A toy's leg cam gets its power through this gear, which runs free on a level, fixed 2 mm pin. Along the pin, from the gearbox's mid-plane, faces at 1.5 and 11.4 mm confine it. A 24-tooth nylon idler, module 0.5, 20 degrees, drives it from 10.1 mm away, between 9.0 and 11.2 mm, at 329 rpm. It must turn the cam at about 164 rpm. The cam's upright axis crosses the pin's at the mid-plane, and its 30 nylon crown teeth lie 7.2 to 8.5 mm from that axis, tips 2.3 mm and root face 3.3 mm below the pin's axis, on a disc 17.15 mm across. With a leg held, the gear carries about 5 mN m. One a toy, 100,000 a year, greased.

The cam's 30 teeth and a ten-tooth pinion give 3:1, so this gear must turn at about 490 rpm. From the idler's 329 rpm that calls for 24:16. One moulding therefore carries 16 teeth for the idler and ten for the crown.

The 16-tooth wheel has a radius of 4.5 mm, while the cam's face lies only 3.3 mm below the axis. It has to stand outside the disc. It occupies 9.0 to 11.2 mm, and the disc ends at 8.6, so 0.4 mm remains between them.

The pinion runs from 1.6 to 9.0 mm. It meshes only near the crown's rim, and its inner length keeps the gear in place along the pin. Its profile is shifted +0.3 because ten plain teeth would be weak at the root.

Acetal suits the two nylon mates. The bore is 2.15 mm, with a lead-in at each end for the pin.

The model, in CadQuery:

```python
"""Take-off gear."""

import math
import cadquery as cq

MODULE = 0.5
PRESSURE = math.radians(20)
BACKLASH = 0.06
PINION = (10, 0.3)
TAKE_OFF = (16, 0)
PIN_D = 2
GEAR_W = 2.2
GEAR_X = (1.6, 11.2)


def polar(r, degrees):
    return r * math.cos(math.radians(degrees)), r * math.sin(math.radians(degrees))


def base_radius(gear):
    return MODULE * gear[0] / 2 * math.cos(PRESSURE)


def half_tooth(gear, radius):
    """Half the angle that an involute tooth takes up at that radius."""
    involute = lambda angle: math.tan(angle) - angle
    teeth, shift = gear
    return (math.pi / 2 + 2 * shift * math.tan(PRESSURE) - BACKLASH / MODULE) / teeth + involute(PRESSURE) - involute(math.acos(min(base_radius(gear) / radius, 1)))


def tip_radius(gear):
    return MODULE * (gear[0] / 2 + gear[1] + (0.9 if gear == PINION else 1))


def teeth(gear, z):
    """The outline of a spur gear, with a tooth on its x axis."""
    tip, root = tip_radius(gear), MODULE * (gear[0] / 2 + gear[1] - 1.25)
    start = base_radius(gear)
    middle = 0.55 * start + 0.45 * tip
    pitch = 360 / gear[0]
    # below the base circle the tooth has parallel sides down to the root
    foot = math.degrees(math.asin(start * math.sin(half_tooth(gear, start)) / root))

    outline = cq.Workplane("XY", origin=(0, 0, z)).moveTo(*polar(root, -foot))
    for i in range(gear[0]):
        axis = i * pitch
        flank = lambda radius, way: polar(radius, axis + way * math.degrees(half_tooth(gear, radius)))
        outline = (
            outline.lineTo(*flank(start, -1))
            .threePointArc(flank(middle, -1), flank(tip, -1))
            .threePointArc(polar(tip, axis), flank(tip, 1))
            .threePointArc(flank(middle, 1), flank(start, 1))
            .lineTo(*polar(root, axis + foot))
            .threePointArc(polar(root, axis + pitch / 2), polar(root, axis + pitch - foot))
        )
    return outline.close()


def spur(gear, z0, z1):
    return teeth(gear, z0).extrude(z1 - z0)


def bore(z0, z1, d=PIN_D + 0.15):
    """A bore with a lead-in at each end."""
    return (
        cq.Workplane("XZ")
        .polyline([(0, z0), (d / 2 + 0.2, z0), (d / 2, z0 + 0.3), (d / 2, z1 - 0.3), (d / 2 + 0.2, z1), (0, z1)])
        .close()
        .revolve(360, (0, 0, 0), (0, 1, 0))
    )


OUTER_ROW = (GEAR_X[1] - GEAR_W, GEAR_X[1])

result = (
    spur(TAKE_OFF, *OUTER_ROW)
    .union(spur(PINION, GEAR_X[0], OUTER_ROW[0]))
    .cut(bore(*GEAR_X))
)
```
